Each arm joint of a palletizing robot is driven by two servo motors on one wheel, and every motor needs a pinion: four per robot, 120 a year. The wheel has 60 straight teeth of module 4 and is 40 mm wide; its axis is 160 mm from the motor's. Seen from the motor's flange, it lies 72 to 112 mm away. The motor's shaft is 42 mm thick with a 12 mm key, from a shoulder at 35 mm to its end at 113 mm, where an M12 screw and a 56 mm washer can clamp something. Torque is 35 N·m steadily and 105 N·m at peak, in both directions, at up to 3,000 rpm in grease.

The centre distance leaves no choice of teeth: 2 × 160 / 4 − 60 = 20. They are 45 mm wide and lie 70 to 115 mm from the flange, so they cover the wheel with 2 to 3 mm to spare on either side.

A plain hub fills the way back to the shaft's shoulder, 80 mm in all. That is 2 mm more than the shaft, so the end washer clamps the pinion and not the shaft. The hub is 66 mm across, under the 70 mm root circle, which lets the hob run out freely.

Peak torque gives 105 / 0.04 = 2.6 kN at the teeth, about 51 MPa at their root over the wheel's 40 mm. Strength is no problem; wear is, as the pinion turns three times as often as the wheel and reverses all day. So it is hobbed in 16MnCr5, case hardened and ground, with the teeth 0.16 mm thin for backlash.

CAD program (FreeCAD, mm):

```python
"""Motor pinion. z = 0 is the end of the teeth away from the motor, 115 mm from its flange; z points toward the motor."""

import math
import FreeCAD as App
import Part
from FreeCAD import Vector

LEAD = 1  # lead-in chamfer
MODULE = 4
PINION_TEETH = 20
# teeth on z = 0, the hub above them; backlash in modules
WIDTH, LENGTH, HUB, BORE, KEY, BACKLASH = 45, 80, 66, 42, (12, 3.3), 0.04


def polar(radius, angle):
    return radius * math.cos(angle), radius * math.sin(angle)


def spline(points):
    curve = Part.BSplineCurve()
    curve.interpolate(points)
    return curve.toShape()


def toothed(module, teeth, thinner, addendum=1.0, dedendum=1.25):
    """Involute flanks above the root fillet that a hob's rounded tip leaves."""
    pitch, pressure, nose = module * teeth / 2, math.radians(20), 0.2 * module
    base, tip, sunk = pitch * math.cos(pressure), pitch + addendum * module, dedendum * module - nose

    def involute(a):
        return math.tan(a) - a

    def half(r):
        return (math.pi * module / 2 - thinner) / (2 * pitch) + involute(pressure) - involute(math.acos(base / r))

    aside = math.pi * module / 4 - thinner / 2 + sunk * math.tan(pressure) + nose / math.cos(pressure)
    fillet_points = []
    for a in map(math.radians, (0, 25, 45, 58, 65, 70)):
        x, y = sunk * math.tan(a) + nose * math.sin(a), pitch - sunk - nose * math.cos(a)
        fillet_points.append((math.hypot(x, y), (aside + sunk * math.tan(a)) / pitch - math.atan2(x, y)))
    root, foot = fillet_points[0]
    low = fillet_points[-1][0]
    flank = [fillet_points[-1]]
    for k in range(1, 5):
        r = low + (tip - low) * (k / 4) ** 1.5
        flank.append((r, half(r)))

    step, edges = math.tau / teeth, []
    for k in range(teeth):
        def spot(r, a):
            return Vector(*polar(r, k * step + a), 0)

        edges.append(spline([spot(r, -a) for r, a in fillet_points]))
        edges.append(spline([spot(r, -a) for r, a in flank]))
        edges.append(Part.Arc(*[spot(tip, way * half(tip)) for way in (-1, 0, 1)]).toShape())
        edges.append(spline([spot(r, a) for r, a in flank]))
        edges.append(spline([spot(r, a) for r, a in fillet_points]))
        edges.append(Part.Arc(*[spot(root, a) for a in (foot, step / 2, step - foot)]).toShape())
    return Part.Face(Part.Wire(edges))


gear = toothed(MODULE, PINION_TEETH, BACKLASH * MODULE).extrude(Vector(0, 0, WIDTH))
gear = gear.fuse(Part.makeCylinder(HUB / 2, LENGTH - WIDTH, Vector(0, 0, WIDTH))).removeSplitter()

r, lead = BORE / 2, LEAD / 2
profile = Part.makePolygon([
    Vector(0, 0, 0),
    Vector(r, 0, 0),
    Vector(r, 0, LENGTH - lead),
    Vector(r + lead, 0, LENGTH),
    Vector(0, 0, LENGTH),
    Vector(0, 0, 0),
])
gear = gear.cut(Part.Face(profile).revolve(Vector(0, 0, 0), Vector(0, 0, 1), 360))

keyway = Part.makeBox(r, KEY[0], LENGTH, Vector(KEY[1], -KEY[0] / 2, 0))  # DIN 6885 keyway
gear = gear.cut(keyway)

result = gear
Part.show(result)
```
